Five stator units stand one above another in the column of a magnetically levitated vacuum pump. Rings part them, one between each pair and one at each end, all six alike. That makes 2,400 rings a year.

The column is 6061 aluminium with a 100 mm bore, under a roof with a 66 mm opening. It is lowered over the stack at 150 °C, and epoxy is then cast round everything inside. The units take 102 mm of height, and a yoke comes up to 158 mm below the roof.

The units' flat rims fill radius 43 to 50 mm. Windings stand out of their ends by up to 6.5 mm, inside radius 43 mm, and must stay 1 mm or more from the next unit. A 3 mm key rod runs through the stack at radius 46 mm.

Nothing supports the lowest ring from below. It must keep about 4 kg of stators in place, also during a 120 °C bake.

With nothing under it, the lowest ring must grip the column's wall, so the outside is 100.1 mm, 0.1 mm over the bore. At 150 °C the bore opens 100 × 23×10⁻⁶ × 130 = 0.3 mm, and the column drops over freely.

The ring is turned from 6061-T6, the column's own alloy, so both grow alike and the grip stays. A mild steel ring would fall behind by 100 × 11×10⁻⁶ × 100 = 0.11 mm in the bake and come loose. Even if the ring took all the interference, its stress would be 0.001 × 69,000 = 69 MPa, against a yield of about 275.

The 96 mm bore clears the key rod by 0.5 mm and leaves a wall of about 2 mm. A length of 8 mm keeps the longest windings 1.5 mm from the next unit. The stack is then 102 + 6 × 8 = 150 mm high, 8 mm short of the yoke.

Both outer edges have 0.3 mm chamfers to lead the column on. The surface stays bare, since epoxy covers it.

The part in OpenSCAD (millimetres):

```openscad
// Distance ring. Of the column's own metal, so the lowest one locks the stators in at any temperature.

$fn = 180;

COLUMN_BORE = 100;
SHRINK = 0.1;  // over the bore: the column goes on at 150 C, and grips the ring at any temperature once both are equally warm
RING_L = 8;
RING_BORE = 96;
CHAMFER = 0.3;

outside = (COLUMN_BORE + SHRINK) / 2;
half = RING_L / 2;

rotate_extrude()
    polygon([
        [RING_BORE / 2, -half],
        [outside - CHAMFER, -half],
        [outside, -half + CHAMFER],
        [outside, half - CHAMFER],
        [outside - CHAMFER, half],
        [RING_BORE / 2, half]
    ]);
```
